Dirt swept rearward under a pool robot must be stopped just behind its suction slot, whose mouth is 187 mm wide, and the piece that stops it has to give way to steps and drain covers in either direction of travel. It is fixed under the hull's flat bottom, 20 mm above the pool floor, on a line 10.5 mm behind the mouth's rear edge, by 3.5 mm screws at 38 and 100 mm each side of the centreline and a clamping bar 228 mm long and 11.6 mm deep, centred on that line. The water is chlorinated, and 100,000 a year are needed.

Bending over obstacles thousands of times calls for rubber, and EPDM stands chlorine. I compression mould it as an angle 228 mm long, as long as the bar. A 2 mm flat lies between hull and bar, and a lip hangs down behind the bar.

The lip ends 1 mm above the floor, so it stops coarse grit without dragging on a smooth surface. Grains under 1 mm, most sand among them, can still slip beneath it. That misses the brief: the lip must be 1.5 mm longer, which closes the gap and leaves 0.5 mm for the tip to bend and wipe the floor, at the price of a little drag. It thins from 2.1 mm at the root to 1.5 at the tip, which eases the bending at the root, though about two thirds of it stays in the lip's upper half, and gives the mould its draft. Its front face stands 0.5 mm behind the bar's edge.

One long lip would lift along its whole length over a single pebble. Five slits, 1.4 mm wide, divide it into six tongues of about 37 mm that bend separately. They stop 7 mm below the hull, so the flat stays whole round its four screw holes. As drawn, they too let sand through. They must instead be cut with a blade after moulding, each up to a 1.4 mm hole that keeps it from tearing further, so that they stay shut on a flat floor.

CAD program (CadQuery, mm):

```python
"""Skirt. Slit rubber strip behind the suction slot; z = 0 is the hull's bottom, y = 0 the line of the screws, and y runs rearward."""

import cadquery as cq

CLEAR_D = 3.9
FLOOR_Z = 20
SKIRT_HALF = 114
SKIRT_PARTS = 6
SKIRT_SCREWS = (-100, -38, 38, 100)

# A side profile of (y, z) corners
skirt = (
    cq.Workplane("YZ")
    .polyline([(-6, 0), (8.4, 0), (8.1, 1 - FLOOR_Z), (6.6, 1 - FLOOR_Z), (6.3, -2), (-6, -2)])
    .close()
    .extrude(SKIRT_HALF, both=True)
)
slits = (
    cq.Workplane("XY", origin=(0, 7, -FLOOR_Z))
    .rarray(2 * SKIRT_HALF / SKIRT_PARTS, 1, SKIRT_PARTS - 1, 1)
    .box(1.4, 6, 26)
)
skirt = (
    skirt.cut(slits)
    .copyWorkplane(cq.Workplane("XY"))
    .pushPoints([(x, 0) for x in SKIRT_SCREWS])
    .hole(CLEAR_D)
)

result = skirt
```
